- Measures a press's thrust, up to 10 kN rearward, between a screw's bearing seats and the machine's body. 300 a year.
- Datum: front face, on the axis. A motor plate meets the rear at 26 mm.
- Body and plate: 58 H7 registers, 3 deep; four M8 bolts through at ±26 x ±23.5; 4 mm dowels, 10 long, at both faces, 33.3 towards the motor.
- Bearing seats centre on 23.97 spigots, 3 long, and bear at 0 and at 10 mm. A 3 mm pin, 14 long, 15.5 off the axis, keeps both from turning.
- The front seat is 50 across. The rear one is 47, behind a neck 37 across and 1 long at the hub; a 42 mm bearing stands in it, from 16 to 29 mm.
- Ring-shaped strain gauge, 52 x 40, facing rearward; its 2 mm lead leaves opposite the motor into a channel under a 16 x 2 strip, flush at 37.5. A second 2 mm lead, from a switch on the body, runs through the same channel to the plate.
- Oil mist. Thickness limit 75.

The thrust must pass through something that bends measurably and returns exactly. That is a flat ring between the seats' hub and the bolted frame, all milled from one piece of 42CrMo4, so no joint can slip and spoil the reading.

The hub is 38 mm across and 10 thick; the frame's bore is 54. The web between them is 8 mm wide and 3 thick. Its edge moment at 10 kN is 10,000 / (π x 38) x 4 = 335 N mm per mm, which gives 223 MPa (210 as a ring plate), or about 0.1% strain. At 2 mm it would reach 502 MPa, with too little margin at the fillets for millions of cycles. The corners have 0.5 mm fillets.

The web sits midway along the hub. Its rear side forms a trough for the gauge, which can be filled with silicone.

Registers 2.5 mm long centre both neighbours. The frame is 75 x 65 mm, enough to surround the M8 bolts. A slot takes the lead from the trough to the side channel.

The model, in FreeCAD:

```python
"""Load cell. A hub on a thin web in a frame: the screw's thrust bends the web, and the gauges read it."""

import math
import FreeCAD as App
import Part
from FreeCAD import Vector

CLEAR = {2: 2.4, 2.5: 2.7, 3: 3.4, 4: 4.5, 5: 5.5, 8: 9, 10: 11}
POINT = 140  # carbide drills
LEAD_IN = 0.5
SLIP, EASY = 0.03, 0.08  # come off a spigot; the easy fit is at the front, in the machine's body
THICK = 65
BLOCK_W = 75
BLOCK_R = 10
BOLTS = [(x, y) for x in (-26, 26) for y in (-23.5, 23.5)]  # M8, through the frame
DOWEL_D = 4
DOWEL_DEPTH = 5.5
DOWEL_X = 33.3
PIN_PRESS = 0.02
BORE_D = 54
REGISTER_D = 58
REGISTER_L = 2.5
CELL_T = 26
HUB_D, HUB_L, HUB_BORE, WEB_T, WEB_FILLET = 38, 10, 24, 3, 0.5  # 210 MPa at 10 kN, in quenched and tempered bar
WEB_Z = (HUB_L - WEB_T) / 2
PIN_D = 3
PIN_R = 15.5
CELL_SLOT_Z, CELL_SLOT_L = 11.8, 10  # the gauges' lead is potted in this slot
DUCT_W = 16
DUCT_T = 2
DUCT_ROOM = 0.25
CHANNEL_W, CHANNEL_R = 5, 32.5
DUCT_SEAT_R = BLOCK_W / 2 - DUCT_T


def edges_at(shape, *heights):
    """The edges whose centres are at these heights."""
    return [e for e in shape.Edges if any(abs(e.CenterOfMass.z - z) < 0.01 for z in heights)]


def cutter(points):
    """A turned solid through (diameter, z) points."""
    section = [Vector(d / 2, 0, z) for d, z in points]
    face = Part.Face(Part.makePolygon(section + section[:1]))
    return face.revolve(Vector(0, 0, 0), Vector(0, 0, 1), 360)


def point_of(d):
    return d / 2 / math.tan(math.radians(POINT / 2))


def bored(d, length, lead):
    """A through hole, up from z = 0, with a lead-in at both ends."""
    mouth = d + 2 * lead
    return cutter([(0, 0), (mouth, 0), (d, lead), (d, length - lead), (mouth, length), (0, length)])


def reamed(d, depth):
    """A reamed blind hole, down from z = 0."""
    core, deep = round(d - 0.2, 1), depth + 0.6
    return cutter([(0, 0), (d + 0.6, 0), (d, -0.3), (d, -depth), (core, -depth), (core, -deep), (0, -deep - point_of(core))])


def duct_groove(length, channel_l):
    """The strip's seat and the channel under it, along Z from 0."""
    seat_w = DUCT_W + 2 * DUCT_ROOM
    seat = Part.makeBox(DUCT_T, seat_w, length, Vector(-BLOCK_W / 2, -seat_w / 2, 0))
    channel = Part.makeBox(DUCT_SEAT_R - CHANNEL_R, CHANNEL_W, channel_l, Vector(-DUCT_SEAT_R, -CHANNEL_W / 2, 0))
    return seat.fuse(channel)


def lead_slot():
    """The slot from the channel into the bore, along X."""
    r = CHANNEL_W / 2
    low = CELL_SLOT_Z - CELL_SLOT_L / 2
    high = CELL_SLOT_Z + CELL_SLOT_L / 2
    x = -CHANNEL_R
    a, b = Vector(x, -r, low + r), Vector(x, r, low + r)
    c, d = Vector(x, r, high - r), Vector(x, -r, high - r)
    outline = Part.Wire([
        Part.Arc(a, Vector(x, 0, low), b).toShape(),
        Part.LineSegment(b, c).toShape(),
        Part.Arc(c, Vector(x, 0, high), d).toShape(),
        Part.LineSegment(d, a).toShape(),
    ])
    return Part.Face(outline).extrude(Vector(CHANNEL_R - (BORE_D / 2 - 1), 0, 0))


def block():
    box = Part.makeBox(BLOCK_W, THICK, CELL_T, Vector(-BLOCK_W / 2, -THICK / 2, 0))
    box = box.makeFillet(BLOCK_R, edges_at(box, CELL_T / 2))
    return box.makeChamfer(LEAD_IN, edges_at(box, 0, CELL_T))


cell = block()
cell = cell.fuse([
    Part.makeCylinder((REGISTER_D - EASY) / 2, REGISTER_L, Vector(0, 0, -REGISTER_L)),
    Part.makeCylinder((REGISTER_D - SLIP) / 2, REGISTER_L, Vector(0, 0, CELL_T)),
]).removeSplitter()
cell = cell.makeChamfer(LEAD_IN, edges_at(cell, -REGISTER_L, CELL_T + REGISTER_L))

cell = cell.cut([
    Part.makeCylinder(BORE_D / 2, CELL_T, Vector(0, 0, WEB_Z - CELL_T)),
    Part.makeCylinder(BORE_D / 2, CELL_T, Vector(0, 0, WEB_Z + WEB_T)),
])
cell = cell.fuse(Part.makeCylinder(HUB_D / 2, HUB_L)).removeSplitter()
cell = cell.makeFillet(WEB_FILLET, edges_at(cell, WEB_Z, WEB_Z + WEB_T))

cell = cell.cut(bored(HUB_BORE, HUB_L, LEAD_IN))
cell = cell.cut(bored(PIN_D - PIN_PRESS, HUB_L, 0.3).translated(Vector(PIN_R, 0, 0)))
for x, y in BOLTS:
    cell = cell.cut(Part.makeCylinder(CLEAR[8] / 2, CELL_T, Vector(x, y, 0)))

dowel = reamed(DOWEL_D - PIN_PRESS, DOWEL_DEPTH)
cell = cell.cut(dowel.rotated(Vector(0, 0, 0), Vector(1, 0, 0), 180).translated(Vector(DOWEL_X, 0, 0)))
cell = cell.cut(dowel.translated(Vector(DOWEL_X, 0, CELL_T)))

cell = cell.cut(duct_groove(CELL_T, CELL_T))
cell = cell.cut(lead_slot())

result = cell.removeSplitter()
Part.show(result)
```
